The radar battery of a survey cart, 151 mm wide, 98 deep and 3.65 kg, is too deep for the front rail it stands on, and something has to carry its overhang. The rail is a flat bar 60 mm deep and 15 thick. Measured from its front edge, the battery reaches 54 mm back and 44 mm forward, on a 2 mm pad that needs a level seat. The rail has two countersunk 6.6 mm holes for M6 x 30 screws, 50 mm either side of the middle and 15 mm behind the front edge. Under the rail another bar starts 34 mm behind that edge. Reckon with jolts of three times the weight, rain and mud. Two are needed a year.

The overhang needs a seat level with the rail's top and a hold beneath the rail, so I make one stepped piece from 30 mm PA6 plate. The router cuts the outline and a 15 mm deep rebate for the rail, and the top is faced to lie flush with it.

The seat is 164 mm wide and runs 54 mm ahead of the rail, which leaves 6.5 mm beside the battery and 10 mm in front. The tongue under the rail is 15 mm thick and 30 mm long, and stops 4 mm short of the next bar.

Even if the whole battery bore on the middle of its overhang with a triple jolt, 107 N at 37 mm from the screws bends the tongue with 4 N m. Across 152 x 15 mm that is 0.7 MPa. The M6 threads go right through the tongue, so no nuts are needed.

The model, in FreeCAD:

```python
"""Battery shelf. Forward is -y: the rail's front edge lies at y = -566, and its underside at z = 0."""

import FreeCAD as App
import Part
from FreeCAD import Vector

DOWN = Vector(0, 0, -1)
SIDES = (-1, 1)

RAIL_W = 60
RAIL_T = 15
RAIL_Y = -536
SHELF_W, SHELF_FRONT, SHELF_R = 164, -620, 10
SHELF_SCREWS = [(s * 50, RAIL_Y - RAIL_W / 4) for s in SIDES]
SHELF_HOLES = [Part.makeCylinder(6 / 2, RAIL_T, Vector(x, y, 0), DOWN) for x, y in SHELF_SCREWS]


def rounded_plate(length, width, height, radius, corner):
    plate = Part.makeBox(length, width, height, corner)
    upright = [e for e in plate.Edges if e.BoundBox.ZLength > height / 2]
    return plate.makeFillet(radius, upright)


def shelf_rebate():
    length = SHELF_W + 30
    return Part.makeBox(length, RAIL_W, RAIL_T, Vector(-length / 2, RAIL_Y - RAIL_W / 2, 0))


shelf = rounded_plate(SHELF_W, RAIL_Y - SHELF_FRONT, 2 * RAIL_T, SHELF_R, Vector(-SHELF_W / 2, SHELF_FRONT, -RAIL_T))
shelf = shelf.cut(shelf_rebate())
shelf = shelf.cut(SHELF_HOLES)

result = shelf.removeSplitter()
Part.show(result)
```
